On top of a telescopic arm's middle member sits a plate that holds up the belt's upper pulley and lets the belt be tightened. Please design it.

Plan positions are from the arm's guide line. The member's top end spans x ±30, y -16 to 4, with M5 threads at x ±24.5, y -6. The pulley's fork hangs below the plate from two M5 screws at x 43 and 65, y 24. The fork is 36 mm wide across y and spans x 34 to 79.5. Nuts on the plate's top draw it up.

Another part rises past the plate at full height: keep out of x ±29.2 from y 7 onward. A sheet cover's inner face is at x 79.5. As the arm goes down, the plate passes the upright lift cylinder, which is 38 mm across with its cable ties and centred on x 60, y -32.

The belt pulls the fork down with up to 500 N. Production is 300 a year.

The member and the fork sit diagonally to each other, with a moving part in the corner between them. That makes the plate an offset shape with a neck, milled from 6061 bar, 12 mm thick.

One leg covers the member's end, y -16 to 4, and is held by two M5 screws. The other covers the fork, x 34 to 79 and y -4 to 42, which leaves 0.5 mm to the cover. Its front edge, at y -4, passes the lift cylinder by 9 mm. The inner corner has a 7 mm radius and passes the moving part by 2.5 mm.

The neck is about 14 mm wide there, and the fork's pull acts 29 mm from it. 500 N x 29 mm = 14.5 N m gives 43 MPa, against 240 MPa at yield.

The fork's screws pass through plain 5.5 mm holes, so turning the nuts lifts the fork and tightens the belt with no further piece.

The model, in build123d:

```python
"""Head plate."""

from functools import cache
from itertools import product as every
from typing import NamedTuple
from build123d import *

RIGHT, LEFT, BACK, FRONT, UP, DOWN = (Vector(v) for v in ((1, 0, 0), (-1, 0, 0), (0, 1, 0), (0, -1, 0), (0, 0, 1), (0, 0, -1)))
CUT = Mode.SUBTRACT


class Bolts(NamedTuple):
    """A screwed joint: thread, length, the way the screws are driven, the seats of their heads, and the length that they clamp."""
    size: int
    length: int
    way: Vector
    seats: list
    grip: float
    kind: str = "Screw"


def grid(*axes):
    """All points of a rectangular pattern; each coordinate is a number or a row of numbers."""
    return [Vector(p) for p in every(*([a] if isinstance(a, (int, float)) else a for a in axes))]


def both(half, middle=0):
    return (middle - half, middle + half)


def mid(span):
    return (span[0] + span[1]) / 2


CLEARANCE = {3: 3.4, 4: 4.5, 5: 5.5, 6: 6.6, 8: 9, 12: 13.5}
COUNTERBORE = {3: 6.5, 4: 8, 5: 10, 6: 11, 8: 15}
MID_Y = (-16, 4)
MID_Z = (383, 1048)
HEAD_Z = (MID_Z[1], 1060)
PLATE_EDGE = 79
MID_END_HOLES = both(24.5)
HEAD_BOLTS = Bolts(5, 20, DOWN, grid(MID_END_HOLES, mid(MID_Y), HEAD_Z[1]), 12)
PULLEY_X = 54
PULLEY_Y = 24
FORK_W = 36
FORK_HOLES = both(11)
TIGHTEN_BOLTS = Bolts(5, 40, DOWN, grid(both(FORK_HOLES[1], PULLEY_X), PULLEY_Y, HEAD_Z[1] + 10), 27, "Hexagon screw")


def outline(*loops):
    """A sketch from corners (a, b) or (a, b, radius); further loops are holes."""
    faces = []
    for loop in loops:
        with BuildSketch() as sketch:
            Polygon(*[p[:2] for p in loop], align=None)
            for a, b, radius in (p for p in loop if len(p) == 3):
                fillet(sketch.vertices().sort_by_distance((a, b, 0))[0], radius)
        faces.append(sketch.sketch)
    return faces[0] - faces[1:] if faces[1:] else faces[0]


def section_plane(axis, span):
    """Sketches across x read (y, z), across y (x, z), across z (x, y)."""
    return {"x": Plane.YZ.offset(min(span)), "y": Plane.XZ.offset(-max(span)), "z": Plane.XY.offset(min(span))}[axis]


def prism(axis, sketch, span, mode=Mode.ADD):
    plane = section_plane(axis, span)
    extrude(plane * (outline(sketch) if isinstance(sketch, list) else sketch), abs(span[1] - span[0]), dir=plane.z_dir, mode=mode)


def boss(d, spots, way, length, mode=Mode.ADD):
    with Locations(*(Plane(Vector(p), z_dir=way) for p in spots)):
        Cylinder(d / 2, length, align=(Align.CENTER, Align.CENTER, Align.MIN), mode=mode)


def drill(d, spots, way, depth):
    boss(d, spots, way, depth, CUT)


def clear(bolts, sink=0, depth=None):
    drill(CLEARANCE[bolts.size], bolts.seats, bolts.way, depth or bolts.grip)
    if sink:
        drill(COUNTERBORE[bolts.size], bolts.seats, -bolts.way, sink)


@cache
def make_head_plate():
    rear = PULLEY_Y + FORK_W / 2
    with BuildPart() as part:
        prism("z", [(-32, MID_Y[0], 2), (32, MID_Y[0], 2), (40, -4, 8), (PLATE_EDGE, -4, 3), (PLATE_EDGE, rear, 3), (34, rear, 3), (34, MID_Y[1], 7), (-32, MID_Y[1], 2)], HEAD_Z)
        clear(HEAD_BOLTS)
        clear(TIGHTEN_BOLTS)
    return part.part


result = make_head_plate()
```
